The shelves of a delivery cart hang between flat upright panels. Each panel has a hoop of 3 x 28 mm flat steel bar standing on the cart's steel table, 290 mm wide and 827 mm high outside, its two upper corners rounded to 25 mm. This part closes one face of the hoop, from the table to the top. When the robot stops hard, the shelves push the panel sideways in its own plane with about 50 N, at up to 751 mm above the table. Hands and cartons rub along the face every day, so it must be smooth and free of sharp edges. Across all carts, 4,000 a year.

The hoop alone is too soft. Its bars bend across their 3 mm thickness, and 50 N at the top would sway it by roughly 100 mm. A sheet fixed over the face turns it into a stiff panel, so this part is structure as well as cover.

In shear 50 N is almost nothing for a steel sheet, so 1 mm DC01 is enough, and it welds well to the hoop and the table. It is laser-cut flat, with no bends. The laser leaves its edges square and sharp, and they would stand 1 mm proud of the bar where hands pass. So before welding the sheet is deburred and its edges are rounded to 0.3 mm along both sides and the top. Both faces get this, so either may face out. The bottom edge stays square, as it is welded to the table.

The sheet is 288 mm wide and 826 high, 1 mm inside the hoop's outline at the sides and top, with upper corners of R24 to match. It still laps 2 mm of the bar's 3 mm edge, and lies flat on 1.7 mm of it inside the rounding. The small step gives the TIG stitches a corner to run in and sets the sheet's edge back from the bar's outer face. Powder coating follows once the cart is welded.

CAD program (build123d, mm):

```python
"""Outer skin."""

from build123d import *

CLINCH = {3: (4.2, 6.3, 1.5), 4: (5.4, 7.9, 2), 5: (6.4, 8.7, 2)}  # self-clinching nuts: hole, body and height
UPRIGHT = (290, 827, 30)
UPRIGHT_RADIUS = 25
UPRIGHT_SKIN = 1
EDGE_ROUND = 0.3  # hands rub along the sides and the top
holes = ()

with BuildPart() as skin:
    with BuildSketch() as flat:
        Rectangle(UPRIGHT[0] - 2, UPRIGHT[1] - 1, align=(Align.CENTER, Align.MIN))
        fillet(flat.vertices().group_by(Axis.Y)[-1], UPRIGHT_RADIUS - 1)
        for place in holes:
            with Locations(place):
                Circle(CLINCH[5][0] / 2, mode=Mode.SUBTRACT)
    extrude(amount=UPRIGHT_SKIN)
    # on both faces, as either may face out; the bottom edge, which comes first, stays square
    fillet([edge for face in skin.faces().filter_by(Axis.Z) for edge in face.outer_wire().edges().sort_by(Axis.Y)[1:]], EDGE_ROUND)

result = skin.part
```
